- Purpose: carries a range finder of 6 g, looking straight ahead, at the front of a drone's payload plate.
- Datum: x from the centre line, y rearward from the range finder's back face, z up from the plate's underside.
- Range finder: M2 threads 5 mm deep in its back at x = ±11, z = 7. A 1.8 mm lead leaves its back at x = 0, z = 6.5.
- Plate: 2 mm thick, with M3 nuts pressed in at x = ±10, y = 10.5, reached from below. Its front edge has a notch 38 mm wide, whose floor is at y = 4.
- Above: the fuselage's chin at z = 12.
- Outdoors, with rotor vibration.
- 600 a year.

The two faces to be joined stand square to each other, and the load is only 6 g. One bent strip does it: 1.5 mm 5052-H32, which bends well at an inside radius of 1.5 mm, cut by laser with all its holes and then anodised. No tool is needed for 600 a year.

- **Foot:** lies under the plate, 15 mm long, with two 3.4 mm holes for the M3 screws.
- **Leg:** rises through the notch. At 32 mm wide it leaves 3 mm at each side. It is 13 mm high over the bend, so its top stays 0.5 mm under the chin.
- **Holes in the leg:** two of 2.4 mm for the M2 screws, and one of 5 mm for the lead. The lead's hole starts 2.5 mm above the end of the bend, a little less than the usual twice the thickness, 3 mm, so bending may pull it slightly out of round. That does no harm, as the 1.8 mm lead has 1.6 mm of room all round.

CAD program (build123d, mm):

```python
"""Lidar bracket. z = 0 is the foot's underside, 1.5 below the plate's underside; x and y are as in the brief.
The constants give places on the drone, where the plate's underside is at z = 305 and the range finder's back at y = -148.5."""

from functools import cache
from build123d import *

CHIN_Z = 317
DECK_T = 2
M3_FREE = 3.4
M2_FREE = 2.4
GIMBAL_DROP = 10
PANEL_T = 1.5


def anticlockwise(points):
    area = sum(a[0] * b[1] - b[0] * a[1] for a, b in zip(points, [*points[1:], points[0]]))
    return list(points) if area > 0 else list(reversed(points))


def outline(points, radius=0):
    """A sketch through points, with rounded corners."""
    with BuildSketch(mode=Mode.PRIVATE) as sketch:
        Polygon(*anticlockwise(points), align=None)
        if radius:
            fillet(sketch.vertices(), radius)
    return sketch.sketch_local


def prism(sketch, plane, start, end, taper=0):
    """The sketch drawn on plane, from start to end along its normal."""
    return extrude(plane.offset(start) * sketch, end - start, dir=plane.z_dir, taper=taper, mode=Mode.PRIVATE)


ALONG_X = Plane.YZ                                              # sketch y, z; normal +x


def angle_section(leg, foot, thick, radius):
    """A bent strip with its outer corner at the origin: the leg runs up +y, the foot along +x."""
    with BuildSketch(mode=Mode.PRIVATE) as section:
        add(outline([(0, 0), (foot, 0), (foot, thick), (thick, thick), (thick, leg), (0, leg)]))
        fillet(section.vertices().filter_by(lambda v: abs(v.X) + abs(v.Y) < 0.01), radius + thick)
        fillet(section.vertices().filter_by(lambda v: abs(v.X - thick) + abs(v.Y - thick) < 0.01), radius)
    return section.sketch_local


BEND_R = 1.5


def bent_angle(wide, leg, foot, leg_cuts, foot_cuts):
    """Bent along x: the foot lies on z = 0 and runs along +y, the leg stands on y = 0. Cuts are sketches in (x, z) and (x, y)."""
    with BuildPart() as part:
        add(prism(angle_section(leg, foot, PANEL_T, BEND_R), ALONG_X, -wide / 2, wide / 2))
        add([prism(cut, Plane.XZ, -PANEL_T - 0.1, 1) for cut in leg_cuts] + [prism(cut, Plane.XY, -1, PANEL_T + 0.1) for cut in foot_cuts], mode=Mode.SUBTRACT)
    return part.part


def disc(x, y, d):
    return Face(Wire.make_circle(d / 2, Plane((x, y, 0))))


PLATE_TOP = CHIN_Z - GIMBAL_DROP
LIDAR_BACK = -148.5
BRACKET_Z = PLATE_TOP - DECK_T - PANEL_T
LIDAR_SCREWS, LIDAR_LEAD_Z, LIDAR_FEET = [(11, 312), (-11, 312)], 311.5, [(10, -138), (-10, -138)]
LIDAR_BRACKET = (32, 13, 15)                    # wide, leg, foot


def lidar_bracket_cuts():
    return [disc(0, LIDAR_LEAD_Z - BRACKET_Z, 5), *(disc(x, z - BRACKET_Z, M2_FREE) for x, z in LIDAR_SCREWS)], [disc(x, y - LIDAR_BACK, M3_FREE) for x, y in LIDAR_FEET]


@cache
def make_lidar_bracket():
    return bent_angle(*LIDAR_BRACKET, *lidar_bracket_cuts())


result = make_lidar_bracket()
```
